One gear on each side of a pool robot turns half of the scrubbing brush and, with the same teeth, drives the track's wheel.

- x is outward from the robot's middle, mm.
- Inboard mesh: 45-tooth gear, x 162.1 to 172.1. Outboard mesh: 79-tooth internal ring, x 175 to 184. Both module 1.5, 20°, on one common axis 46.5 from this gear's. The wheel's web begins at x 184.
- A plain bush in the chassis carries it, from x 142.5 to 161.6, bore 13.9 widening to 14.4.
- The brush core begins at x 142 and reaches inward. It must be driven positively, and come off for service from outside.
- Tooth force 42 N, peak 84 N at each mesh. A jammed brush can take 1.1 N m. 120 rpm.
- Wet, gritty, no grease.
- 40,000 a year.

One pinion serves both meshes: (79 - 17) x 1.5 / 2 = 46.5 and (45 + 17) x 1.5 / 2 = 46.5, so 17 teeth fit both. They run from x 162 to 183 and stop 1 mm short of the wheel's web.

- Acetal, injection moulded: it runs wet without grease. Eight millimetres of tooth engage the ring, so the 84 N peak makes about 84 / (8 x 1.5 x 0.3) = 23 MPa at the root.
- The journal is 14.0 at the teeth and tapers to 13.65, which is its draft; the bush tapers with it.
- A hexagon, 11.4 across flats and 12 long, drives the core. It slides out sideways once the track and its wheels are off, since the wheel's web stands in its way, and one screw is undone.
- That screw goes in from outside, through the hollow gear, and its head sits at x 133 inside the hexagon.
- The bore is 16 under the teeth and widens to 16.4, which leaves 2.8 of wall at its inner end and 2.5 at the outer, so thick sections do not sink and spoil the teeth.

The model, in build123d:

```python
"""Brush gear. Its inboard half runs in the intermediate gear, its outboard half in the wheel's ring."""

import math
from build123d import *

CLEAR = {2.9: 3.4, 3.5: 4.1, 4.2: 4.8}  # clearance hole
TRACK_X0 = 162
WEB_X = 184
MODULE = 1.5
Z_PINION = 17
BACKLASH = 0.25
BRUSH_X1 = 142
HEX_AF = 11.4
HEX_X = 130
JOURNAL_D = 14
CUT = Mode.SUBTRACT


def tan(degrees):
    return math.tan(math.radians(degrees))


def polar(r, degrees, centre=(0, 0)):
    return centre[0] + r * math.cos(math.radians(degrees)), centre[1] + r * math.sin(math.radians(degrees))


def spot(axis, h, u, v):
    """The point at h along an axis; u and v are the other two coordinates, in the order x, y, z."""
    return Vector({"x": (h, u, v), "y": (u, h, v), "z": (u, v, h)}[axis])


def outline(axis, h, corners, grow=0):
    """A sketch at h along an axis: corners (u, v) or (u, v, radius), offset outward by grow."""
    flat = [Vector(c[0], c[1]) for c in corners]
    hand = math.copysign(1, sum(a.cross(b).Z for a, b in zip(flat, flat[1:] + flat[:1])))
    place, bends = lambda p: spot(axis, h, p.X, p.Y), []
    for k, corner in enumerate(corners):
        into, out = (flat[k] - flat[k - 1]).normalized(), (flat[(k + 1) % len(flat)] - flat[k]).normalized()
        turn = math.atan2(into.cross(out).Z, into.dot(out))
        p = flat[k] + Vector(into.Y + out.Y, -into.X - out.X) * (hand * grow / (1 + into.dot(out)))
        r = max(corner[2] + grow * hand * math.copysign(1, turn), 0.3) if corner[2:] and corner[2] else 0
        leg = r * math.tan(abs(turn) / 2)
        bends.append([p - into * leg, p + (out - into).normalized() * (r / math.cos(turn / 2) - r), p + out * leg] if r else [p])
    edges = []
    for bend, after in zip(bends, bends[1:] + bends[:1]):
        edges += [Edge.make_three_point_arc(*map(place, bend))] if bend[1:] else []
        edges += [Edge.make_line(place(bend[-1]), place(after[0]))] if (after[0] - bend[-1]).length > 1e-5 else []
    return Face(Wire(edges))


def stack(axis, corners, levels):
    """A ruled loft of one outline through levels (h, grow)."""
    return Solid.make_loft([outline(axis, h, corners, grow).outer_wire() for h, grow in levels], ruled=True)


def prism(axis, corners, a, b, draft=0, grow=0):
    """An outline extruded from a to b, narrowing by draft degrees."""
    if draft:
        return stack(axis, corners, [(a, grow), (b, grow - abs(b - a) * tan(draft))])
    return Solid.extrude(outline(axis, a, corners, grow), spot(axis, b - a, 0, 0))


def turned(axis, at, profile):
    """A revolve about an axis through at, of the closed profile (h, diameter[, corner radius])."""
    section = outline("y", 0, [(p[1] / 2, p[0], *p[2:]) for p in profile])
    way = {"x": Plane.YZ, "y": Plane((0, 0, 0), (0, 0, 1), (0, 1, 0)), "z": Plane.XY}[axis]
    return Solid.revolve(Pos(spot(axis, 0, *at)) * way.location * section, 360, Axis(spot(axis, 0, *at), spot(axis, 1, 0, 0)))


def stepped(axis, at, *steps):
    """A solid round body through steps (h, diameter)."""
    return turned(axis, at, [(steps[0][0], 0), *steps, (steps[-1][0], 0)])


def pin(axis, at, a, b, d, draft=0):
    """A boss or hole, d across at a, narrowing toward b by draft degrees."""
    return stepped(axis, at, (a, d), (b, d - 2 * abs(b - a) * tan(draft)))


def gear(teeth, x, thin=0.0, ring=False):
    """The outline of an involute gear at x, a tooth toward +y; of a ring gear, the outline of its hollow."""
    r = MODULE * teeth / 2
    base, inv = r * math.cos(math.radians(20)), lambda a: math.tan(a) - a
    low, high = (r - 0.8 * MODULE + thin, r + 1.25 * MODULE + thin) if ring else (r - 1.25 * MODULE - thin, r + MODULE - thin)
    width = math.pi * MODULE / 2 + (1 if ring else -1) * (BACKLASH / 2 + 2 * thin)
    half = lambda q: math.degrees(width / (2 * r) + inv(math.radians(20)) - inv(math.acos(min(base / q, 1))))
    start, edges = max(low, base + 0.01), []
    for k in range(teeth):
        middle = (k + 0.5 * ring) * 360 / teeth
        at = lambda q, a: spot("x", x, *polar(q, middle + a))
        flank = lambda s: [at(q, s * half(q)) for q in (start, (start + high) / 2, high)]
        foot = [[Edge.make_line(at(low, s * half(start)), at(start, s * half(start)))] if start > low else [] for s in (-1, 1)]
        edges += [*foot[0], Edge.make_three_point_arc(*flank(-1)), Edge.make_three_point_arc(at(high, -half(high)), at(high, 0), at(high, half(high))), Edge.make_three_point_arc(*flank(1)[::-1]), *foot[1],
                  Edge.make_three_point_arc(at(low, half(start)), at(low, 180 / teeth), at(low, 360 / teeth - half(start)))]
    return Wire(edges)


def toothed(teeth, a, b, ring=False):
    """Teeth from a to b, with half a degree of draft."""
    return Solid.make_loft([gear(teeth, a, 0, ring), gear(teeth, b, abs(b - a) * tan(0.55), ring)], ruled=True)


def hexagon(across):
    return [polar(across / math.sqrt(3), 60 * k) for k in range(6)]


with BuildPart() as part:
    add(toothed(Z_PINION, TRACK_X0, WEB_X - 1))
    add([pin("x", (0, 0), TRACK_X0, BRUSH_X1, JOURNAL_D, 0.5), prism("x", hexagon(HEX_AF), BRUSH_X1, HEX_X, 0.5)])
    add(stepped("x", (0, 0), (HEX_X - 1, CLEAR[3.5]), (HEX_X + 3, CLEAR[3.5]), (HEX_X + 3, 7.4), (TRACK_X0 + 3, 8), (TRACK_X0 + 3, 16), (WEB_X, 16.4)), mode=CUT)

result = part.part
```
